The drone's front vertical thruster draws and blows water through an opening in the deck, with up to 27 N of thrust either way. We need a cover that stops weed and stones over 25 mm. It must come out by hand with a 20 to 30 N pull, so that the propeller can be changed.

Measure from the thruster's axis and the deck's face, angles from starboard:

- Deck opening: 81.4 mm across.
- Duct below: its end lies 36.5 mm down, 78 mm bore, 80.7 mm outside. Four teeth stand up from it at 45°, 135°, 225° and 315°, 8 mm wide, 4 mm high, with 15° flanks.
- Two ribs under the deck at 0° and 180°, 3 mm wide: inner faces 41 mm from the axis, undersides 22.7 mm down.

Stay within 5 mm above the deck. Seawater, sand, sun; 2,000 a year.

Since the cover must snap out without tools, it needs a material that springs and bears seawater: glass-filled nylon, moulded in one piece. The mould parts between the 4.4 mm deep vanes and a 32 mm skirt that reaches down to the duct.

Two arms, 5.5 mm wide at the root, are cut free in the skirt by 1.2 mm slits. Their barbs bend inward 0.75 mm to pass the deck opening, then catch 0.5 mm under the ribs. With a 2.2 mm wall and 17.6 mm from root to barb, the strain is 3 x 2.2 x 0.75 / (2 x 17.6²) = 0.8%, which this nylon bears many times. The pull-out force is to be tested.

Notches with 0.1 mm of play on each flank sit over the duct's teeth, so these centre the grille and stop it turning.

Ten curved vanes run from a 34 mm domed hub to the rim. The gaps are about 21 mm radially and 22 mm at the rim, so a 25 mm stone stays out.

The part in FreeCAD (millimetres):

```python
"""Front grille, built upside down: +Z points down to the duct, +X to starboard. z = 0, where the mould parts, lies 4.5 mm under the deck's face."""

import math
import FreeCAD as App
import Part
from FreeCAD import Vector

DRAFT = 0.6
FIT = 0.2
FAR = 80
ORIGIN, UP = Vector(0, 0, 0), Vector(0, 0, 1)


def polar(radius, angle):
    return Vector(radius * math.cos(math.radians(angle)), radius * math.sin(math.radians(angle)), 0)


VANE_H = 5
VANE_W = 1.3
SKIRT_DRAFT = 0.75  # inside and out
TOOTH_W, TOOTH_H, TOOTH_SLOPE = 8, 4, 15  # four on a duct's end centre and clock the grille
CATCH_Z, CATCH_W, CATCH_SLIT, BARB_W, BARB, BARB_SLOPE = 18, 5.5, 1.2, 4, 0.75, 50  # two spring arms hold the grille; a pull of 20 to 30 N is meant to free it
FRONT_TOP = 55
FRONT_JOINT = 18
FRONT_GRILLE = dict(bore=38.3, outside=40.5, skirt=FRONT_TOP - VANE_H - FRONT_JOINT, hub=17, vanes=10, first=31, sweep=20)


def half_section(points):
    """A half section (r, z) to revolve about Z; a third number chamfers that corner."""
    corners = chamfered(points)
    return Part.Face(Part.makePolygon([*corners, corners[0]]))


def chamfered(points):
    corners = []
    for before, (r, z, *size), after in zip([points[-1], *points], points, [*points[1:], points[0]]):
        corner = Vector(r, 0, z)
        if size:
            corners += [corner + (Vector(p[0], 0, p[1]) - corner).normalize() * size[0] for p in (before, after)]
        else:
            corners.append(corner)
    return corners


def drawn(height, angle=DRAFT):
    """What a wall moves by over this height, at a draft angle."""
    return abs(height) * math.tan(math.radians(angle))


def rib(length, width, z0, z1, x, y):
    """A drafted rib, this size at z0 and thicker toward z1."""
    grow = 2 * drawn(z1 - z0)
    ends = []
    for z, more in ((z0, 0), (z1, grow)):
        dx, dy = (length + more) / 2, (width + more) / 2
        corners = [Vector(x + i * dx, y + j * dy, z) for i, j in ((-1, -1), (1, -1), (1, 1), (-1, 1))]
        ends.append(Part.makePolygon([*corners, corners[0]]))
    return Part.makeLoft(ends, True, True)


def flipped(places):
    """The same points, mirrored from x to -x."""
    return [(-x, *rest) for x, *rest in places]


def outline(half):
    return [*half, *flipped(half)[::-1]]


def bar(section, width):
    """A section (x, z), extruded along Y to this width about the middle."""
    corners = [Vector(x, -width / 2, z) for x, z in section]
    return Part.Face(Part.makePolygon([*corners, corners[0]])).extrude(Vector(0, width, 0))


def duct_ring(duct):
    """The wall of a duct. Vanes lie below z = 0, where its mould parts; the skirt rises from there."""
    bore, outside, skirt = duct["bore"], duct["outside"], duct["skirt"]
    lip = [(bore + 0.5, -VANE_H, 0.4), (outside - 0.1, -VANE_H, 0.4)]
    top = [(outside - drawn(skirt, SKIRT_DRAFT), skirt, 0.3), (bore + drawn(skirt, SKIRT_DRAFT), skirt, 0.3)]
    return half_section([(bore, 0), *lip, (outside, 0), *top]).revolve(ORIGIN, UP, 360)


def teeth(z, way, play):
    """Four tapered teeth that stand from z, up or down, as two crossed bars."""
    root, tip = TOOTH_W / 2 + play + drawn(1, TOOTH_SLOPE), TOOTH_W / 2 + play - drawn(TOOTH_H + 2 * play, TOOTH_SLOPE)
    section = outline([(root, z - way), (tip, z + way * (TOOTH_H + 2 * play))])
    return [bar(section, 2 * FAR).rotated(ORIGIN, UP, turn) for turn in (45, 135)]


def barbs(section):
    """A section (r, z), as wide as a barb, toward +X and -X."""
    return [bar(places, BARB_W) for places in (flipped(section), section)]


def catch_face(size):
    """The outside of a grille's spring arm (r, z), from its root to the barb's crest."""
    foot, crest = size["outside"] + drawn(CATCH_Z), size["outside"] + FIT + BARB
    return [(size["outside"], 0), (foot, CATCH_Z), (crest, CATCH_Z + (crest - foot) / math.tan(math.radians(BARB_SLOPE)))]


def arc_slot(start, middle, end, width, z):
    """A round-ended slot along the arc through three points, at height z."""
    centre = Part.Circle(start, middle, end).Center
    axis = (start - centre).cross(end - centre).normalize()
    half = width / 2

    def beside(point, side):
        return point + (point - centre).normalize() * (side * half)

    def along(point, side):
        return point + axis.cross(point - centre).normalize() * (side * half)

    arcs = [
        Part.Arc(beside(start, 1), beside(middle, 1), beside(end, 1)),
        Part.Arc(beside(end, 1), along(end, 1), beside(end, -1)),
        Part.Arc(beside(end, -1), beside(middle, -1), beside(start, -1)),
        Part.Arc(beside(start, -1), along(start, -1), beside(start, 1)),
    ]
    wire = Part.Wire([arc.toShape() for arc in arcs])
    return wire.translated(Vector(0, 0, z))


size = FRONT_GRILLE
hand = 1

hub, bore, outside = size["hub"], size["bore"], size["outside"]
bow = polar(hub - 0.7, 0), polar((hub + bore) / 2, -hand * size["sweep"] * 0.22), polar(bore + 0.3, -hand * size["sweep"])
vane_h = VANE_H - 0.6
vane = Part.makeLoft([
    arc_slot(*bow, VANE_W + 0.3, 0),
    arc_slot(*bow, VANE_W + 0.3 - 2 * drawn(vane_h, 2), -vane_h),
], True, True)
vanes = [vane.rotated(ORIGIN, UP, -hand * size["first"] + i * 360 / size["vanes"]) for i in range(size["vanes"])]

crown, dish = -VANE_H - hub / 9, hub * 0.55
profile = [Vector(r, 0, z) for r, z in (
    (hub - 0.1, 1.4 - VANE_H), (hub, 0), (hub - 1.8, 0), (hub - 2, 2.8 - VANE_H), (dish, crown + 2.4),
    (0, crown + 2.6), (0, crown + 0.6), (dish - 0.6, crown + 0.6), (dish, crown),
)]
# the dome's arc leaves the dish along this tangent
tangent = Vector(1, 0, 0.12).normalize()
chord = profile[0] - profile[-1]
span = chord.Length
chord.normalize()
toward = tangent + chord
middle = profile[-1] + toward * (span / 2 / toward.dot(chord))
dome = Part.Arc(profile[-1], middle, profile[0]).toShape()
cap = Part.Face(Part.Wire([*Part.makePolygon(profile).Edges, dome])).revolve(ORIGIN, UP, 360)

part = duct_ring(size).multiFuse([cap, *vanes]).removeSplitter()
part = part.cut(teeth(size["skirt"], -1, FIT / 2))
part = part.multiFuse(barbs([(outside - 0.8, 0), *catch_face(size), (outside - 0.8, CATCH_Z + 6)])).removeSplitter()  # with the slits beside them
part = part.cut([rib(6, CATCH_SLIT, 1, size["skirt"] + 1, x * (outside - 1), y * (CATCH_W + CATCH_SLIT) / 2) for x in (-1, 1) for y in (-1, 1)])

result = part.removeSplitter()
Part.show(result)
```
